On a tracked mower, an M10 x 1.5 screw pushes each idler outward to tension its track, and this part is the screw's fixed nut on top of the track beam. The beam's top is flat, 128 mm wide and 3 mm thick. The screw's axis runs parallel to it, 13 mm above and on the track's centre line. The face toward the idler lies flush with the edge of a 48 mm wide opening in the beam, and the idler's yoke stops against that face when it is slid back 40 mm. The screw is 70 mm long under its head, reaches up to 50 mm beyond the face, and carries an 8.4 mm thick lock nut behind the part. It pushes with up to 2.1 kN, outdoors in mud. We need 2,000 a year.

The screw leaves 70 - 50 - 8.4 = 11.6 mm for the part's thickness at full take-up. I use 10 mm S235 plate, which gives the thread one diameter of engagement. The blank is laser cut, tapped M10 and welded to the beam.

The push acts 13 mm above the weld. On a foot 40 mm wide and 10 mm thick this gives 2,100 × 13 / 667 mm³ = 41 MPa, so the foot needs no gusset. The sides taper to 24 mm at the top, 26 mm up, because the load fades toward the top. That still leaves 8 mm of steel above the hole and about 11 mm on each side. The top corners are rounded to 6 mm. The thread is masked when the frame is coated.

The model, in CadQuery:

```python
"""Tension lug."""

import cadquery as cq

THICK = 10
BEAM_TOP = 141
TENSION_Z = 154

rise = TENSION_Z - BEAM_TOP
lug = (
    cq.Workplane("XZ")
    .polyline([(-20, 0), (20, 0), (12, 2 * rise), (-12, 2 * rise)])
    .close()
    .moveTo(0, rise)
    .circle(10 / 2)  # tapped M10
    .extrude(THICK)
    .edges("|Y and >Z")
    .fillet(6)
)

result = lug
```
